Twelve stator coils must be linked, and their leads led past a brake, without touching the frame. Datum: axis and rear end of the core (z = 0).

- Coil ends rise to z = 12.3. Insulator feet, 8 wide and 2.8 high, reach radius 64.4 every 30° from 0°.
- Housing: bore 130, with a locating rib 4 wide at 255°, in to radius 63.7.
- Phases start at 30°, 60° and 90°, a coil every 90°; sleeved links 3.6 mm thick.
- Star splice: 13 x 8 x 3.8 mm, radius 46.5, at 28°.
- Brake from z = 20.2, with passages 22 wide at 60° and 120°, between radius 51 and 61.5.
- Sockets at z = 42: three phase leads at 60°, 5.5 mm apart; two thermal leads at 120°, 11 mm apart.
- Rotor parts inside: 61 across.
- 142 °C; 3,000 yearly.

Grooves, slots and posts in one insulating piece mean a moulding. PPS-GF40 stays stiff enough at 142 °C.

The ring is a cap. Its skirt stands on the core, notched over the insulator feet, and walls the wires off from the housing. A slot 5 mm wide over the housing's rib sets its angle. The deck lies at z = 12.8, half a millimetre above the coils.

On the deck, each phase has a groove of its own, 3.8 mm wide, at radius 51.5, 46.5 and 41.5. Ribs of 1.2 mm part them. Long slots in the floor let the links dive to their coils. The ribs end at z = 18.1, clear of the brake.

Two masts, 18 mm wide, rise through the brake's passages. Each has a back wall and two ribs, which form lanes 5.5 mm apart. The ribs run on 3 mm past the wall as tenons for the sockets. The masts have half a degree of draft, so that they leave the mould.

The part in CadQuery (millimetres):

```python
"""Connection ring. A cap over the coil ends. Its skirt stands on the yoke and keeps all wires from the housing; the links dive to their coils through slots in the deck."""

from math import cos, radians, sin
import cadquery as cq

DRAFT = 1
GUIDE_WAY = 255
GUIDE_W = 4
POWER_WAY = 60
SIGNAL_WAY = 120
CORE_AT = 36
CORE_L = 108
TEETH = 12
FOOT_W = 8
SADDLE_T = 2.8
CORE_END = CORE_AT + CORE_L
DECK_Z, DECK_T, SKIRT_IN, SKIRT_OUT = 12.8, 1.5, 63.2, 64.8
TRACKS = (51.5, 46.5, 41.5)
TRACK_W = 3.8
TRACK_RIB = 1.2
DIVE_ARC = 40
LANE_R = 56.6
LANE_ARC = 48
MAST_IN, MAST_OUT, MAST_W, MAST_WALL, MAST_RIB, MAST_DRAFT, LANE_PITCH, TENON_L = 54.2, 60.5, 18, 1.9, 1.6, 0.5, 5.5, 3
SOCKET_AT = 186
PHASE_COILS = (30, 60, 90)
STAR_WAY = 28
SPLICE_W = 12
SPLICE_L = 7.5
DECK_TOP = DECK_Z + DECK_T
MAST_WAYS = (POWER_WAY, SIGNAL_WAY)


def polar(radius, angle):
    return radius * cos(radians(angle)), radius * sin(radians(angle))


def turned(body, angle):
    """The body, turned about z."""
    return body.rotate((0, 0, 0), (0, 0, 1), angle)


def section(points):
    """A half section from (radius, z), revolved about z."""
    return cq.Workplane("XZ").polyline(points).close().revolve(360, (0, 0, 0), (0, 1, 0))


def sector(radius, width, middle, arc):
    """A piece of a ring, with round ends, as deep as the deck."""
    inner, outer = radius - width / 2, radius + width / 2
    start, end = middle - arc / 2, middle + arc / 2
    return (
        cq.Workplane("XY", origin=(0, 0, DECK_Z))
        .moveTo(*polar(inner, start))
        .threePointArc(polar(inner, middle), polar(inner, end))
        .tangentArcPoint(polar(outer, end), relative=False)
        .threePointArc(polar(outer, middle), polar(outer, start))
        .tangentArcPoint(polar(inner, start), relative=False)
        .close()
        .extrude(DECK_T)
    )


def make_mast():
    """A back wall and two ribs, on the x axis; a lead lies in each lane, and the ribs run on as tenons."""
    height, rib_l = SOCKET_AT - CORE_END - DECK_TOP, MAST_OUT - MAST_IN - MAST_WALL / 2
    wall = [(MAST_OUT - MAST_WALL / 2, 0)]
    ribs = [(MAST_IN + rib_l / 2, side * LANE_PITCH / 2) for side in (1, -1)]
    return (
        cq.Workplane("XY", origin=(0, 0, DECK_TOP))
        .pushPoints(wall).rect(MAST_WALL, MAST_W).extrude(height, taper=MAST_DRAFT)
        .pushPoints(ribs).rect(rib_l, MAST_RIB).extrude(height + TENON_L, taper=MAST_DRAFT)
        .pushPoints(wall).rect(MAST_WALL, MAST_W).extrude(-DECK_T)
        .pushPoints(ribs).rect(rib_l, MAST_RIB).extrude(-DECK_T)
    )


inside, lean = TRACKS[-1] - TRACK_W / 2 - TRACK_RIB, 0.2
ribs = [TRACKS[0] + (TRACK_W + TRACK_RIB) / 2] + [track - (TRACK_W + TRACK_RIB) / 2 for track in TRACKS]

ring = section([(inside, DECK_Z), (SKIRT_IN, DECK_Z), (SKIRT_IN + lean, 0), (SKIRT_OUT - lean, 0), (SKIRT_OUT, DECK_TOP), (inside, DECK_TOP)])
# The corner between the deck and the skirt
ring = ring.edges("%CIRCLE").edges(cq.selectors.RadiusNthSelector(1)).fillet(0.4)

for r in ribs:
    root, tip = TRACK_RIB / 2, TRACK_RIB / 2 - 0.06
    ring = ring.union(section([(r - root, DECK_TOP), (r + root, DECK_TOP), (r + tip, DECK_TOP + TRACK_W), (r - tip, DECK_TOP + TRACK_W)]))

for track, first in zip(TRACKS, PHASE_COILS):
    for way in range(first, first + 360, 360 * len(PHASE_COILS) // TEETH):
        ring = ring.cut(sector(track, TRACK_W, way, DIVE_ARC))
for way in MAST_WAYS:
    ring = ring.cut(sector(LANE_R, 2 * (MAST_OUT - MAST_WALL - LANE_R), way, LANE_ARC))

mast = make_mast()
for way in MAST_WAYS:
    ring = ring.union(turned(mast, way))

# bed of the star splice
splice = (
    cq.Workplane("XY", origin=(0, 0, DECK_TOP))
    .moveTo(TRACKS[1], 0)
    .rect(SPLICE_W, 2 * SPLICE_L)
    .extrude(TRACK_W, taper=-DRAFT)
)
ring = ring.cut(turned(splice, STAR_WAY))

# The skirt is notched over the insulators' feet, and slotted for the housing's guide rib
feet = (
    cq.Workplane("XY")
    .polarArray(SKIRT_IN, 0, 360, TEETH)
    .rect(FOOT_W, FOOT_W + 0.3)
    .extrude(SADDLE_T + 0.1)
)
guide = (
    cq.Workplane("XY")
    .moveTo(SKIRT_OUT, 0)
    .rect(GUIDE_W + 1, GUIDE_W + 1)
    .extrude(DECK_TOP, taper=DRAFT)
)
ring = ring.cut(feet).cut(turned(guide, GUIDE_WAY))

result = ring
```
